The tail of our robot mower rolls on two castors. This note is for the piece that links a castor's wheel to its steel swivel stem.

Put zero on the ground under the swivel axis. The wheel is 70 mm across; with bearings and shims it fills 30 mm along a 6 mm axle, which lies 35 up and 22 behind the swivel axis. The stem is 7.7 mm thick. It has a head 12 mm across whose upper face is at 74.5. At 92 mm the piece turns against the flange of a plain bush, 15 mm across.

A castor carries 15 N when mowing. If someone sets the mower down on one corner it carries all 87 N. It runs in wet grass and grit. 80,000 a year.

87 N at 22 mm of trail puts 1.9 N m into the joint with the stem, and any play there would make the wheel flutter. So the fork is moulded round the stem: the nylon shrinks onto the steel, and the head sits under the crown. Over the 17.5 mm of grip the pressure peaks near 5 MPa, easy for glass-filled nylon.

A 15 mm boss rises from the crown to 92 mm, where it bears on the bush flange. The crown is 3.5 thick and clears the wheel by 4.5 mm, so grass can pass.

The legs leave 0.3 mm at each side of the wheel's 30 mm. They are a little over 3 mm thick at the axle, thicker toward the crown, and widen upward to 44 mm, which keeps them stiff against the trail. Two slides in the tool core the axle's holes.

CAD program (FreeCAD, mm):

```python
"""Castor fork."""

import math
import FreeCAD as App
import Part
from FreeCAD import Vector

CASTOR_TRAIL = 22
CASTOR_R = 35
CASTOR_WIDTH = 26
STEM_D = 7.7
FORK_CROWN = 78
FORK_TOP = 92


def slope(degrees):
    return math.tan(math.radians(degrees))


def rect(x0, x1, y0, y1, z):
    return Part.makePolygon([Vector(x0, y0, z), Vector(x1, y0, z), Vector(x1, y1, z), Vector(x0, y1, z), Vector(x0, y0, z)])


def pad(x0, x1, y0, y1, z0, z1, draft=0.5):
    """A drafted block: the outline lies at z0 and narrows toward z1."""
    d = abs(z1 - z0) * slope(draft)
    return Part.makeLoft([rect(x0, x1, y0, y1, z0), rect(x0 + d, x1 - d, y0 + d, y1 - d, z1)], True, True)


def peg(at, d, z0, z1, draft=1.0):
    """A drafted round boss: d across at z0, narrowing toward z1."""
    return Part.makeCone(d / 2, d / 2 - (z1 - z0) * slope(draft), z1 - z0, Vector(at[0], at[1], z0))


FORK_GAP = CASTOR_WIDTH / 2 + 2.3


def make_castor_fork():
    x, z, crown = -CASTOR_TRAIL, CASTOR_R, FORK_CROWN
    points = [(x - 9, z - 9), (x + 3.5, z - 9), (11, crown - 8), (12, crown), (x - 10.5, crown)]
    leg = Part.makePolygon([Vector(px, -25, pz) for px, pz in points + points[:1]])
    fork = Part.Face(leg).extrude(Vector(0, 50, 0))
    # the two long edges at the foot
    foot = [e for e in fork.Edges if abs(e.CenterOfMass.y) < 0.01 and e.CenterOfMass.z < z - 8.9]
    fork = fork.makeFillet(7, foot)

    fork = fork.common(pad(-60, 40, -FORK_GAP - 3.6, FORK_GAP + 3.6, crown, 20))
    fork = fork.cut(pad(-60, 40, -FORK_GAP - 0.1, FORK_GAP + 0.1, 20, crown - 3.5))

    boss = peg((0, 0), 15, crown - 1, FORK_TOP)
    ribs = [
        pad(-20, -5, -1.2, 1.2, crown - 1, FORK_TOP - 5),
        pad(-1.2, 1.2, -14, 14, crown - 1, FORK_TOP - 5),
    ]
    fork = fork.multiFuse([boss] + ribs).removeSplitter()

    fork = fork.cut(Part.makeCylinder(STEM_D / 2, 100))     # moulded round the stem
    return fork.cut(Part.makeCylinder(3.03, 60, Vector(x, -30, z), Vector(0, 1, 0)))


result = make_castor_fork()
Part.show(result)
```
